The front idler of a bottle filler's tray belt sits in a small frame, and this part holds that frame above the deck against a rearward pull of up to 284 N. Take the deck's top as height 0, x from the plane against which the frame lies from the left, and y rearward from midway between two M4 deck threads at x = 13, y = ±11 mm: the frame's M4 screws come in at y = -13 and 1, height 34.1; the idler's centre is at x = 10.5, y = -38.5; the 6 mm belt runs back over the deck threads between heights 26.5 and 41.6; the frame's other leg ends at y = -23.5; and the tray's underside, at 42.5 mm, comes forward as far as y = 17. Sixty a year are needed, and alcohol may splash them.

An angle does it: a wall for the frame and a foot for the deck, laser-cut from 3 mm 304 and folded once.

The wall runs along the belt, so the pull acts almost in its plane. At the bend, 284 N x 34.1 mm = 9.7 N m acts on a section 40 mm long and 3 mm thick, which gives 12 MPa. The foot works harder: its front screw holds about 290 N, 10 mm from the wall, or some 97 MPa on half its width.

The wall is 41 mm high, so the tray passes 1.5 mm over it. Its 40 mm length starts 3.5 mm behind the frame's other leg. The foot reaches 27 mm, under the belt, and its screws stand only 2.5 mm from the belt's line, so the pull hardly twists it.

The frame screws into clinch nuts in the wall. The foot's 4.5 mm holes lie near the bend and would be drawn out of round by folding, so they are drilled afterwards.

The model, in OpenSCAD:

```openscad
// Tensioner bracket.

$fn = 96;

CLEAR_4 = 4.5;  // clearance hole for M4
CLINCH_HOLE_4 = 5.4;
PLATE = 3;
CORNER = 2;  // radius on the free corners of folded pieces
CELL = 20;
WHEEL_STACK = 11;
WHEEL_SPACER = 8;
WHEEL_REACH = WHEEL_STACK / 2 + WHEEL_SPACER;  // from a wheel's middle to its plate
GT3_BACK = 1.27;  // the belt of Y, which bears its larger motor at stall
GT3_PULLEY = 12.6;
Y_BELT_BACK = GT3_PULLEY / 2 + GT3_BACK;  // from a pulley's axis
BED_PILLAR = 16;
CARRIAGE_H = CELL / 2 + WHEEL_REACH;
BED_H = CARRIAGE_H + PLATE + BED_PILLAR;
Y_IDLER_Y = -459.5;
Y_BELT_H = CARRIAGE_H + PLATE + Y_BELT_BACK;
FRAME_SCREW_YS = [25.5, 39.5];
TENSIONER_Y = -421;
TENSIONER_FOOT = [27, 40];
TENSIONER_SCREW_X = 13;
TENSIONER_PITCH = 22;
TENSIONER_H = BED_H - 1.5;
eps = 0.01;

// Rectangle from [p, p] to end, with its lowest corner rounded.
module bend(p, end, radius) {
    hull() {
        translate([p + radius, p + radius]) circle(radius);
        translate([p + radius, p]) square([end.x - p - radius, end.y - p]);
        translate([p, p + radius]) square([end.x - p, end.y - p - radius]);
    }
}

// Section of a bent sheet, t thick, with an inner radius of t.
module folded(t, foot, height) {
    difference() {
        bend(0, [foot, height], 2 * t);
        bend(t, [foot + eps, height + eps], t);
    }
}

// Outline of a strip along x, with its free corners rounded.
module strip(length, width) {
    hull() {
        translate([-eps, -width / 2]) square([eps, width]);
        for (side = [-1, 1])
            translate([length - CORNER, side * (width / 2 - CORNER)]) circle(CORNER);
    }
}

difference() {
    intersection() {
        rotate([90, 0, 0])
            linear_extrude(TENSIONER_FOOT.y + 2 * eps, center = true)
                folded(PLATE, TENSIONER_FOOT.x, TENSIONER_H);

        // free corners of the foot
        translate([0, 0, -eps])
            linear_extrude(TENSIONER_H + 2 * eps)
                strip(TENSIONER_FOOT.x, TENSIONER_FOOT.y);

        // free corners of the upright
        translate([TENSIONER_FOOT.x + eps, 0, 0])
            rotate([0, -90, 0])
                linear_extrude(TENSIONER_FOOT.x + 2 * eps)
                    strip(TENSIONER_H, TENSIONER_FOOT.y);
    }

    for (y = FRAME_SCREW_YS)
        translate([-eps, Y_IDLER_Y + y - TENSIONER_Y, Y_BELT_H])
            rotate([0, 90, 0])
                cylinder(d = CLINCH_HOLE_4, h = PLATE + 2 * eps);

    for (side = [-1, 1])
        translate([TENSIONER_SCREW_X, side * TENSIONER_PITCH / 2, -eps])
            cylinder(d = CLEAR_4, h = PLATE + 2 * eps);
}
```
